At one rear corner of each of 100 generator enclosures a year, a flat side panel of an air hood has to be joined at right angles to the corner post; seen from outside, the hood lies to the left. From the corner's outer edge and the ground, the post's end face has 5 mm pilot holes 32 mm in, at 560, 1,190, 1,820 and 2,450 mm up, and the panel, 2.3 mm aluminium, has clearance holes 20 mm along, at 757, 1,281, 1,805 and 2,329 mm, both for 6.3 mm tapping screws. A gust puts about 1.3 kN on this joint, in salt air, and the panel's foam lining starts 285 mm along.

Two flat faces at a right angle call for an angle, and aluminium like its neighbours avoids a galvanic couple in salt air. It is 2.28 mm sheet, laser cut with its holes and folded once.

It runs from 420 to 2,600 mm up, past the outermost screws at both ends. One leg lies against the post and reaches 50 mm in from the outer face, with 7.5 mm clearance holes. The other lies behind the panel, 40 mm long, with 5 mm pilot holes, so those screws are driven from outside and need no nuts inside the hood. The leg also ends well short of the foam.

With four screws in each row, the gust puts about 330 N on each.

CAD program (FreeCAD, mm):

```python
"""Hood angle far."""

import math

import FreeCAD as App
import Part
from FreeCAD import Vector

SKIN = 2.28  # thickness of the aluminium sheet
BEND_RADIUS = 3.2  # inside, as air bending leaves it
PILOT_HOLE, TAPPING_CLEAR = 5, 7.5  # tapping screw 6.3
X, Y, Z = Vector(1, 0, 0), Vector(0, 1, 0), Vector(0, 0, 1)
HOOD_SIDE_SCREWS = [(20, 0, 757 + 524 * k) for k in range(4)]
DUCT_SCREWS = [(SKIN, 32, 560 + 630 * k) for k in range(4)]  # angle to the corner post


def angle_section(width, depth, y, z):
    """The section of a bent sheet angle, with its outer corner at (0, y)."""
    r, outer = BEND_RADIUS, BEND_RADIUS + SKIN
    centre = Vector(outer, y + outer, z)
    diagonal = Vector(-math.sqrt(0.5), -math.sqrt(0.5), 0)

    a = Vector(0, depth, z)
    b = centre - X * outer
    c = centre - Y * outer
    d = Vector(width, y, z)
    e = Vector(width, y + SKIN, z)
    f = centre - Y * r
    g = centre - X * r
    h = Vector(SKIN, depth, z)

    return Part.Face(Part.Wire([
        Part.LineSegment(a, b).toShape(),
        Part.Arc(b, centre + diagonal * outer, c).toShape(),
        Part.LineSegment(c, d).toShape(),
        Part.LineSegment(d, e).toShape(),
        Part.LineSegment(e, f).toShape(),
        Part.Arc(f, centre + diagonal * r, g).toShape(),
        Part.LineSegment(g, h).toShape(),
        Part.LineSegment(h, a).toShape(),
    ]))


def drill(shape, points, way, diameter, reach=10):
    """Holes through all that lies within reach of each point."""
    return shape.cut([
        Part.makeCylinder(diameter / 2, 2 * reach, Vector(*p) - way * reach, way) for p in points
    ])


def make_hood_angle_near():
    angle = angle_section(40, 50, SKIN, 420).extrude(Z * (2600 - 420))
    angle = drill(angle, HOOD_SIDE_SCREWS, Y, PILOT_HOLE)
    return drill(angle, DUCT_SCREWS, X, TAPPING_CLEAR)


part = make_hood_angle_near()

result = part.mirror(Vector(0, 0, 0), X)
Part.show(result)
```
